- Carries the whole moment of a prosthetic elbow, 70 Nm with the joint locked, from drive shaft to forearm frame.
- Datum: the elbow axis, and the joint's mid-plane square to it.
- Drive shaft: hexagon 13.02 mm across flats, ending 36.6 from the mid-plane. Its bearing's inner ring ends at 31 and must be held there; the outer ring mustn't be touched (inner ring 17.9 across).
- Frame: flat wall at 33. M4 threads 64 and 75 toward the wrist, 4 mm reamed holes at 52.5 and 85, all 4 behind the axis.
- Fixed gear housing up to 32.3, with a 21.5 mm bore at that end; its eight M3 cap screws, on a 44 circle, are tightened with this part in place.
- A 3.3 mm cable leaves the shaft's end and has to get inside the frame.
- A snap-on cover, 25.8 inside, hooks at 34.6.
- Sweat; 150 a year.

Strength decides the material. The arm is 3.6 mm thick and 16 mm wide, with a 6 mm window in it. Beside the window the section modulus is about 139 mm³, so 70 Nm gives about 500 MPa. Aluminium 7075 yields there; tempered 42CrMo4 holds to about 900. It is milled from plate, its sharp-cornered hexagon cut by wire erosion, and nickel plated against sweat.

The window, 26 mm long, does two jobs. The cable passes through it into the frame, and as the arm is turned full circle in assembly, each housing screw comes into view.

A hexagonal hole is pressed on the shaft. A collar 17.5 mm across stands 2 mm inward and meets only the bearing's inner ring.

At the frame, two dowels 32.5 mm apart take the moment, at most 2.2 kN each. Two countersunk M4 screws just clamp. A step milled behind the round eye gives the cover's hooks their edge.

The model, in FreeCAD:

```python
"""Outer side arm."""

import math
import FreeCAD as App
import Part
from FreeCAD import Vector

CLEAR = {2: 2.4, 2.5: 2.9, 3: 3.4, 4: 4.5}


def polar(r, degrees):
    return r * math.cos(math.radians(degrees)), r * math.sin(math.radians(degrees))


def circle_of(d, count, first=0):
    return [polar(d / 2, first + 360 * k / count) for k in range(count)]


def sunk(point, m, depth):
    """Clearance hole with the seat of an ISO 10642 head."""
    d, sink = CLEAR[m], 2.24 * m
    seat = Part.makeCone(sink / 2, d / 2, (sink - d) / 2, point)
    return seat.fuse(Part.makeCylinder(d / 2, depth, point))


ARM_IN = 33
ARM_OUT = 36.6
OUTPUT_HEX = 13
ARM_HUB_D = 20.6
ARM_HUB_END = 31.3
OUTPUT_BEARING_Z = -31
SHOULDER_D = 17.5
OUTER_ARM_SCREWS, ARM_PINS, OUTER_ARM_END = [(-4, 64), (-4, 75)], [(-4, 52.5), (-4, 85)], 90
ARM_EYE_R, ARM_WINDOW = 11.5, (0, 31.9, 26.2, 6)  # the cable passes the window, and so do the gear housing's screws
REBATE_R, REBATE = 10.8, 1.6  # behind each eye, for the barbs of its cover
OUTER_ARM_HOLES = [sunk(Vector(x, y, -ARM_OUT), 4, ARM_OUT - ARM_IN) for x, y in OUTER_ARM_SCREWS]
OUTER_ARM_HOLES += [Part.makeCylinder(4 / 2, ARM_OUT - ARM_IN, Vector(x, y, -ARM_OUT)) for x, y in ARM_PINS]


def prism(edges, height):
    """The outline drawn out along Z."""
    return Part.Face(Part.Wire(edges)).extrude(Vector(0, 0, height))


def rod(z, d, length):
    return Part.makeCylinder(d / 2, length, Vector(0, 0, z))


def oblong(x, r, y0, y1, z0, z1):
    """A round-ended bar along Y, from y0 to y1 over its ends."""
    a, b = Vector(x - r, y0 + r, z0), Vector(x + r, y0 + r, z0)
    c, d = Vector(x + r, y1 - r, z0), Vector(x - r, y1 - r, z0)
    return prism([
        Part.Arc(a, Vector(x, y0, z0), b).toShape(),
        Part.LineSegment(b, c).toShape(),
        Part.Arc(c, Vector(x, y1, z0), d).toShape(),
        Part.LineSegment(d, a).toShape(),
    ], z1 - z0)


def hexagon(flats):
    return circle_of(flats / math.cos(math.pi / 6), 6)


def eye_fillet(x, r, z):
    """Start, middle and end of the fillet from the eye to the flank at x."""
    side = math.copysign(1, x)
    reach = ARM_EYE_R + r
    cx = x + side * r
    cy = math.sqrt(reach ** 2 - cx ** 2)
    centre = Vector(cx, cy, z)
    on_eye = Vector(cx * ARM_EYE_R / reach, cy * ARM_EYE_R / reach, z)
    on_flank = Vector(x, cy, z)
    middle = centre + ((on_eye - centre) + (on_flank - centre)).normalize() * r
    return on_eye, middle, on_flank


def side_arm(end, raised, eye, holes):
    """X to the front, Y to the wrist, Z along the elbow's axis."""
    z = -ARM_OUT
    front = eye_fillet(7.5, 3.2, z)
    back = eye_fillet(-8.5, 3.2, z)
    corners = [Vector(x, y, z) for x, y in [(7.5, 46), (4, end), (-11, end), (-11, 46), (-8.5, 30)]]
    edges = [Part.Arc(back[0], Vector(0, -ARM_EYE_R, z), front[0]).toShape(), Part.Arc(*front).toShape()]
    edges += Part.makePolygon([front[2], *corners, back[2]]).Edges
    edges.append(Part.Arc(back[2], back[1], back[0]).toShape())
    arm = prism(edges, ARM_OUT - ARM_IN)
    arm = arm.makeFillet(4, [e for e in arm.Edges if e.BoundBox.ZLength > 1 and e.BoundBox.XLength < 0.01 and abs(e.CenterOfMass.y - end) < 0.01])

    x, y, length, width = ARM_WINDOW
    arm = arm.cut(oblong(x, width / 2, y - length / 2, y + length / 2, -40, -30))

    rebate = Part.makeBox(26, 21, REBATE, Vector(-13, -13, -ARM_IN - REBATE))
    arm = arm.cut(rebate.cut(oblong(0, REBATE_R, -REBATE_R, 30, -40, -30)))

    arm = arm.fuse(raised).removeSplitter()
    arm = arm.cut(eye)
    for hole in holes:
        arm = arm.cut(hole)
    return arm.removeSplitter()


hub = rod(-ARM_IN, ARM_HUB_D, ARM_IN - ARM_HUB_END).fuse(rod(-ARM_IN, SHOULDER_D, ARM_IN + OUTPUT_BEARING_Z))

hex_points = [Vector(x, y, -40) for x, y in hexagon(OUTPUT_HEX)]
hex_eye = prism(Part.makePolygon(hex_points + hex_points[:1]).Edges, 40)

result = side_arm(OUTER_ARM_END, hub, hex_eye, OUTER_ARM_HOLES)
Part.show(result)
```
